We slide a control cabinet into one side of the vehicle and a battery tray into the other. Each rests on two rails, so that's 80 rails a year, and I'd like one part for all four places.

A rail is fixed to an upright 10 mm steel wall. Measure from the wall's face and its outer end. The usable wall runs 635 mm inward. Cabinet and tray each leave 12 mm between their side and the wall. M8 screws come up from below, 35 mm from the wall: at 17 and 255 mm from the outer end for the cabinet, at 17 mm only for the tray. The battery with its tray is the heavier load, 1.2 kN on each rail.

An equal angle, 60 x 60 x 6 mm, is both shelf and guide. The flat leg carries the load. The upright leg is welded to the wall and takes 6 of the 12 mm beside the load, which leaves 6 mm of play for sliding in.

It is sawn 630 mm long from S235 stock. Four 9 mm holes lie 60 and 298 mm each side of the middle. The pattern is symmetrical, so a rail turned end for end fits the opposite wall, and the holes that a place doesn't need do no harm.

Even if the 1.2 kN acted at the leg's tip, 54 mm from the root, a 580 mm length of leg would see only about 19 MPa.

The part in build123d (millimetres):

```python
"""Slide rail. x = 0 is its middle, 315 mm in from the wall's outer end; y = 0 is the wall's face, z = 0 the underside of the flat leg."""

from functools import cache
from build123d import *

CLEAR = {3: 3.4, 4: 4.5, 5: 5.5, 6: 6.6, 8: 9, 12: 13.5, 16: 17.5, 20: 22, 30: 31}
RAIL, RAIL_T, RAIL_L, RAIL_SCREW, RAIL_GAUGE, RAIL_HOLES = 60, 6, 630, 8, 35, (-298, -60, 60, 298)


def span(x0, x1, y0, y1, mode=Mode.ADD):
    """A rectangle in the open sketch, by its edges."""
    Polygon((x0, y0), (x1, y0), (x1, y1), (x0, y1), align=None, mode=mode)


def pins(points, diameter, z0, z1, mode=Mode.ADD):
    """Cylinders along z in the open part."""
    with Locations(*[(x, y, (z0 + z1) / 2) for x, y in points]):
        Cylinder(diameter / 2, abs(z1 - z0), mode=mode)


@cache
def make_slide_rail():
    with BuildPart() as rail:
        with BuildSketch(Plane.YZ):
            span(0, RAIL, 0, RAIL)
            span(RAIL_T, RAIL, RAIL_T, RAIL, Mode.SUBTRACT)
        extrude(amount=RAIL_L / 2, both=True)
        pins([(x, RAIL_GAUGE) for x in RAIL_HOLES], CLEAR[RAIL_SCREW], 0, RAIL_T, Mode.SUBTRACT)
    return rail.part


result = make_slide_rail()
```
